This piece ties the lower end of a return spring to the base of a bench-mounted sheet metal shrinker, where an 8 mm hole passes through an 8 mm floor and is counterbored from below, 9.5 mm across and 2.5 mm deep. The spring's hook, of 2.8 mm wire in a loop 17 mm across, must be held 13 mm above the base's underside and pulls upward with 100 N at rest and 215 N at full stroke. It is put on the hook at the bench and lowered in with the spring from above, and since the base is bolted flat to a bench, nothing may stand below it; make 3,000 a year.

It has to enter from inside yet resist an upward pull, so it is a plain pin with a clip added from below. The pin is turned from 11SMnPb30 bar, 7.9 mm across and 16.7 mm long, and zinc plated.

A groove 4 mm across takes a standard 0.7 mm E-clip, whose hold is to be tested, as it is made for pins of 5 to 7 mm. At 215 N the neck carries 215 / 12.6 = 17 MPa. The spring pulls the clip up against the counterbore's end, and the counterbore's wall stops it from slipping off sideways. The 1.5 mm foot under the clip then ends 0.3 mm above the underside.

The top is milled to a blade 3 mm thick, thin enough for the hook to be rolled through its 3.5 mm eye. The eye is countersunk to 5 mm on both sides to suit the curved wire. It sits 12.7 mm from the foot, which puts it at the 13 mm asked for.

The model, in FreeCAD:

```python
"""Spring anchor."""

import FreeCAD as App
import Part
from FreeCAD import Vector

ANCHOR_D, ANCHOR_PLAY, BREAK = 8, 0.1, 0.3
ANCHOR_HEAD, CLIP_GROOVE, CLIP_T, CLIP_PLAY = 1.5, 4, 0.7, 0.05  # for the DIN 6799 clip that fits the seat
ANCHOR_EYE = 12.7
BLADE_T, BLADE_LENGTH, EYE_END, EYE_D, EYE_SINK = 3, 7.5, 4, 3.5, 5


def eye_pin(eye):
    """A pin that ends in a thin blade, whose eye is sunk on both sides to suit the spring's hook"""
    rod = Part.makeCylinder((ANCHOR_D - ANCHOR_PLAY) / 2, eye + EYE_END)
    rod = rod.makeChamfer(BREAK, [e for e in rod.Edges if e.BoundBox.ZMax < BREAK])
    cheeks = [
        Part.makeBox(
            ANCHOR_D,
            ANCHOR_D,
            BLADE_LENGTH,
            Vector(-ANCHOR_D / 2, y, eye + EYE_END - BLADE_LENGTH),
        )
        for y in (BLADE_T / 2, -BLADE_T / 2 - ANCHOR_D)
    ]
    rod = rod.cut(cheeks)
    rod = rod.cut(Part.makeCylinder(EYE_D / 2, BLADE_T, Vector(0, -BLADE_T / 2, eye), Vector(0, 1, 0)))
    for y in (BLADE_T / 2, -BLADE_T / 2):
        # 90 degree countersink
        sink = Part.makeCone(EYE_SINK / 2, 0, EYE_SINK / 2, Vector(0, y, eye), Vector(0, -y, 0))
        rod = rod.cut(sink)
    return rod


blank = eye_pin(ANCHOR_EYE)
groove = Part.makeCylinder(ANCHOR_D, CLIP_T + CLIP_PLAY, Vector(0, 0, ANCHOR_HEAD)).cut(
    Part.makeCylinder(CLIP_GROOVE / 2, CLIP_T + CLIP_PLAY, Vector(0, 0, ANCHOR_HEAD))
)
anchor = blank.cut(groove).removeSplitter()

result = anchor
Part.show(result)
```
